The coil of a 24 V holding brake needs a bobbin. It drops into a ring-shaped steel pocket, 49 inside, 75 outside and 15 deep, and is potted there with epoxy. Nothing may stand above the pocket's mouth, because a steel plate closes on that face.

It takes 880 turns of 0.355 mm enamelled wire, about 0.395 over the enamel, wound in close layers on a machine. The bobbin must insulate the wire from the steel at the bore and at both ends; the epoxy does so at the outside. The winding reaches about 120 °C. Sharp inner corners would upset the first layers, and anything left standing on the rim would jam in the pocket.

Quantity: 20,000 a year.

Nearly all the pocket has to go to copper, so the walls are about 1 mm. In nested layers 880 turns need 880 × 0.395² × 0.866 = 119 mm², and the room between the flanges is about 140 mm².

Glass-filled PBT withstands the heat and flows into walls this thin. Two slides form the winding room, and a core draws out of the bore.

- The bobbin is 14.5 long, 0.5 less than the pocket is deep, and has 0.1 mm of radial play at the rim and at the tight end of its bore.
- The bore widens by 0.2 mm in radius towards one end, so that it leaves the core.
- The flanges taper from 1.2 at the barrel to 1.0 at the rim, for the slides.
- Corners are R0.6 inside and R1.6 outside, which keeps the wall even round the bend.
- A flat 0.6 deep on the rims takes the gate, so its stub stays clear of the pocket's wall.

The model, in CadQuery:

```python
"""Brake bobbin."""

import cadquery as cq

POCKET_ID = 49
POCKET_OD = 75
BOBBIN_L, BOBBIN_WALL, BOBBIN_PLAY, BOBBIN_TAPER, BOBBIN_R = 14.5, 1, 0.1, 0.2, 0.6
BOBBIN_FLAT = 0.6  # on the flanges' rims, so that the gate's stub stays clear of the pocket's wall

BOBBIN_BORE, BOBBIN_RIM = POCKET_ID / 2 + BOBBIN_PLAY, POCKET_OD / 2 - BOBBIN_PLAY
BOBBIN_BARREL, BOBBIN_MOUTH_R = BOBBIN_BORE + BOBBIN_TAPER + BOBBIN_WALL, BOBBIN_R + BOBBIN_WALL

root = BOBBIN_WALL + BOBBIN_TAPER

bobbin = (
    cq.Workplane("XZ")
    .polyline([
        (BOBBIN_BORE + BOBBIN_TAPER, 0),
        (BOBBIN_RIM, 0),
        (BOBBIN_RIM, BOBBIN_WALL),
        (BOBBIN_BARREL, root),
        (BOBBIN_BARREL, BOBBIN_L - root),
        (BOBBIN_RIM, BOBBIN_L - BOBBIN_WALL),
        (BOBBIN_RIM, BOBBIN_L),
        (BOBBIN_BORE, BOBBIN_L),
    ])
    .close()
    .revolve(360, (0, 0, 0), (0, 1, 0))
)

# the barrel's roots, then the mouths of the bore
bobbin = bobbin.edges(cq.selectors.RadiusNthSelector(2)).fillet(BOBBIN_R)
bobbin = (
    bobbin.edges("%CIRCLE")
    .filter(lambda e: e.radius() < BOBBIN_BARREL - BOBBIN_WALL / 2)
    .fillet(BOBBIN_MOUTH_R)
)

bobbin = bobbin.cut(
    cq.Workplane("XY")
    .box(2 * BOBBIN_RIM, BOBBIN_RIM, BOBBIN_L, centered=(True, False, False))
    .translate((0, BOBBIN_RIM - BOBBIN_FLAT, 0))
)

result = bobbin
```
